Left- and right-handed users turn this burette by a wheel on either side, and one shaft joins the two wheels. Distances are from the middle of the shaft.

It runs inside a sleeve with a 6.1 mm bore. From 18.4 to 30.4 mm on the right sits a roller clutch for a 6 mm shaft, whose rollers run and wedge directly on it. At 33.1 mm on both sides a 6 x 1.5 mm O-ring seals the shaft in the housing.

Each wheel is driven through a steel hub, from 35.6 to 42.9 mm, with a slot of 6.05 x 5.05 mm. The wheel's 2 mm floor starts at 43 mm. An M3 x 8 screw passes through the floor and must clamp the wheel without squeezing the hub.

The shaft is pushed in from the right through sleeve and clutch. Either wheel may apply 0.3 N·m. Reagent splashes and wiping with ethanol reach the ends. Production is 4,000 burettes a year.

The clutch rollers wedge on the shaft itself, so it needs a hard, round surface, and splashes call for stainless steel. 440C gives both. The shaft is turned, and its flats and threads are cut while it is soft. Then it is hardened over its whole length in a vacuum furnace, tempered at about 200 °C and ground to 6 mm.

The ends are hardened too, because splashes reach them and soft 440C rusts easily: its carbides bind much of the chromium. They are thin: only 1 mm of steel is left between the M3 thread and each flat. But even counted as a tube of 5 mm outside and 3 mm inside, an end sees only about 14 MPa of shear at 0.3 N·m, which hardened 440C bears easily.

Two flats at each end, 5 mm apart, carry the torque into the hub's slot. They start at 35.5 mm. That is beyond the O-ring, which needs a full round to seal on, and 0.1 mm before the hub.

The shaft is 86 mm long. Its ends stand 0.1 mm beyond the hubs, so the screws clamp the wheels on the shaft and the hubs stay free. The screw enters by 6 mm, and the thread is 7 mm deep.

Nothing is larger than 6 mm, so the shaft passes through sleeve and clutch. Chamfers of 0.4 mm lead it in. Both halves are alike, and it can't be fitted the wrong way round.

The part in CadQuery (millimetres):

```python
"""Shaft."""

import cadquery as cq

SIDES = (-1, 1)
SHAFT_D = 6
SHAFT_END = 43
SHAFT_FLAT = 2.5
HUB_X = 35.5

shaft = (
    cq.Workplane("XY")
    .circle(SHAFT_D / 2)
    .extrude(SHAFT_END, both=True)
    .edges("%CIRCLE")
    .chamfer(0.4)
)
for end in ("<Z", ">Z"):
    shaft = (
        shaft.faces(end)
        .workplane()
        .pushPoints([(0, j * (SHAFT_FLAT + 1)) for j in SIDES])
        .rect(SHAFT_D, 2)
        .cutBlind(HUB_X - SHAFT_END)
        .faces(end)
        .workplane()
        .cboreHole(2.5, 3, 7, depth=9)
    )

result = shaft
```
